Two of these hold up a robot's touchscreen and its camera, 26 mm to either side of the middle. Measure y to the rear from the base's front face and z up from the tray's top.

- **Tray:** a seat 1 mm deep and 7.4 wide, from y = 2.8 to 56.9, with 3.2 mm holes from below at y = 24 and 46 for 2.9 mm screws, which reach 8 mm into the strut.
- **Screen:** 97 high, 4.5 thick, leaning 43° from level. Its back passes through y = −7.9, z = −1.8; the glass's top edge is at y = 59.9, z = 67.7. Double-sided tape holds the screen's back to both struts.
- **Top clip:** fits between the struts, with a hole for a 2.9 mm screw in each end at y = 58.6, z = 54.5.
- **Camera bracket:** lies against the rear, on a plane 15° off upright through y = 73.3, z = 61.7. Its side holes, also for 2.9 mm screws, are at y = 63.8, z = 43.5.

A finger presses up to 10.4 N into one strut and pulls 5.4 N at the other. 40 a year.

All the faces that matter lie in one side view, so the strut is a flat 7 mm plate of PLA. It is printed on its side, which keeps the load along the layers.

The outline follows the neighbours: a foot sunk 1 mm into the tray, a 43° front for the screen, a back edge 15° off upright for the camera bracket. A tab passes over the screen's top edge with 0.2 mm to spare and ends level with the glass.

A three-cornered window saves material and leaves a front bar about 6 mm deep. Taken as a 60 mm beam, that bar sees 10.4 × 60 / 4 = 156 N·mm on 42 mm³, under 4 MPa. Two 2.3 mm pilot holes, 9 mm deep, take the tray's screws. Two 3.2 mm holes go straight through for the screws of clip and bracket; the rear one keeps 2.9 mm of plastic to the back edge.

The part in FreeCAD (millimetres):

```python
"""Screen strut. Only the tab over the screen's top edge shows."""

import math
import FreeCAD as App
import Part
from FreeCAD import Vector

X = Vector(1, 0, 0)
Z = Vector(0, 0, 1)
PILOT, PILOT_CLEAR = 2.3, 3.2  # for ST2.9 screws
PLAY = 0.2  # a side, round printed pieces
RAIL = 15
RAIL_LOW = 5
RAIL_TOP = RAIL_LOW + RAIL
PLATE_T = 2
STANDOFF_LEN = 45
TRAY_T = 6
TRAY_Z = RAIL_TOP + PLATE_T + STANDOFF_LEN
TRAY_TOP = TRAY_Z + TRAY_T
STRUT_T = 7
STRUT_SINK = 1
STRUT_FRONT = 3
STRUT_SCREW_Y = (24, 46)
SCREEN_H = 97
SCREEN_T = 4.5
SCREEN_LEAN = 43
SCREEN = App.Placement(Vector(0, -11, 74.5), App.Rotation(X, SCREEN_LEAN))  # the middle of the glass's lower edge
CLIP_T = 2.5
CLIP_SCREW = (SCREEN_H - 10, -SCREEN_T - 4.2)
CAMERA = App.Placement(Vector(0, 78.5, 154), App.Rotation(X, 75))  # the lens axis on the bracket's face
BRACKET_REST = -20
BRACKET_SCREW = (-40, 4.5)


def rounded(corners, x):
    """A polygon of (y, z, corner radius), as a face at x."""
    points = [Vector(x, y, z) for y, z, r in corners]
    bends = []
    for i, p in enumerate(points):
        r = corners[i][2]
        if not r:
            bends.append((p, p, p))
            continue
        back = (points[i - 1] - p).normalize()
        ahead = (points[(i + 1) % len(points)] - p).normalize()
        half = back.getAngle(ahead) / 2
        setback = r / math.tan(half)
        middle = p + (back + ahead).normalize() * (r / math.sin(half) - r)
        bends.append((p + back * setback, middle, p + ahead * setback))
    edges = []
    for i, (start, middle, end) in enumerate(bends):
        edges.append(Part.LineSegment(bends[i - 1][2], start).toShape())
        if corners[i][2]:
            edges.append(Part.Arc(start, middle, end).toShape())
    return Part.Face(Part.Wire(edges))


def holes(shape, table):
    """Cuts flat-bottomed holes (mouth, direction, diameter, depth) in the shape."""
    for at, way, d, depth in table:
        shape = shape.cut(Part.makeCylinder(d / 2, depth, at, way))
    return shape


def beside(place, y, z, base):
    """A point of the screen or the camera as seen from the side, its height counted from base."""
    p = place.multVec(Vector(0, y, z))
    return p.y, p.z - base


STRUT_REAR = CAMERA.Base.y - (CAMERA.Base.z - TRAY_TOP + STRUT_SINK) / math.tan(CAMERA.Rotation.Angle)

slope = math.tan(math.radians(SCREEN_LEAN))
foot = beside(SCREEN, 0, -SCREEN_T, TRAY_TOP)
shoulder = beside(CAMERA, BRACKET_REST, 0, TRAY_TOP)
tab = [(SCREEN_H + CLIP_T, -SCREEN_T - 3, 1), (SCREEN_H + CLIP_T, 0, 1), (SCREEN_H + PLAY, 0, 0.5), (SCREEN_H + PLAY, -SCREEN_T, 0)]
outline = rounded([(STRUT_FRONT, -STRUT_SINK, 0), (STRUT_REAR, -STRUT_SINK, 0), (*shoulder, 1), *[(*beside(SCREEN, y, z, TRAY_TOP), r) for y, z, r in tab],
                   (STRUT_FRONT, foot[1] + (STRUT_FRONT - foot[0]) * slope, 1)], -STRUT_T / 2)
window = rounded([(14, 10, 2), (49, 10, 3), (59.5, 53, 4)], -STRUT_T / 2)
strut = outline.extrude(X * STRUT_T).cut(window.extrude(X * STRUT_T))
strut = holes(strut, [(Vector(0, y, -STRUT_SINK), Z, PILOT, 9) for y in STRUT_SCREW_Y])
strut = holes(strut, [(Vector(-STRUT_T / 2, *beside(place, *at, TRAY_TOP)), X, PILOT_CLEAR, STRUT_T) for place, at in ((SCREEN, CLIP_SCREW), (CAMERA, BRACKET_SCREW))])

result = strut
Part.show(result)
```
